On a toy car, the tip of an M2 steering screw stands 1 mm proud of its lock nut, pointing up where children put their fingers. Cover the thread's edge. The nut is 4 mm across its flats. A turning axle passes with its underside 2.5 mm above the nut's top face, and the cover must never touch it. The child pushes the cover on by hand after tightening the nuts, and the steering turns screw and cover by no more than 25° each way. There is no load beyond a fingertip. Volume is 30,000 a year, one per car.

A slice of soft tube is enough. I cut it from extruded TPE sleeving with a 3 mm outside and a 1.9 mm bore. Over the 2 mm thread the bore stretches about 5 %, which holds it without glue and still lets a child push it on.

The length is 1 mm, the same as the bare thread. The sleeve ends level with the screw's tip and leaves 1.5 mm to the axle. Its outside stays within the nut's 4 mm flats, so a spanner still fits over it.

The weak spot is the grip: 1 mm of thread is little to hold on to, and a curious finger can pick the sleeve off.

The model, in CadQuery:

```python
"""Pivot sleeve."""

import cadquery as cq

PLATE = 1.5  # thickness of each of the two plates that the screw clamps under its nuts
PIVOT_NUT_H = 1  # ISO 4035: the pivot's pair is thin, to pass under the front axle
PIVOT_SCREW = 6
SLEEVE_D, SLEEVE_BORE = 3, 1.9  # soft sleeving: it stretches 5 % over an M2 thread
PIVOT_SLEEVE_L = PIVOT_SCREW - 2 * PLATE - 2 * PIVOT_NUT_H
outside = SLEEVE_D
bore = SLEEVE_BORE
length = PIVOT_SLEEVE_L

result = cq.Workplane("XY").circle(outside / 2).circle(bore / 2).extrude(length)
```
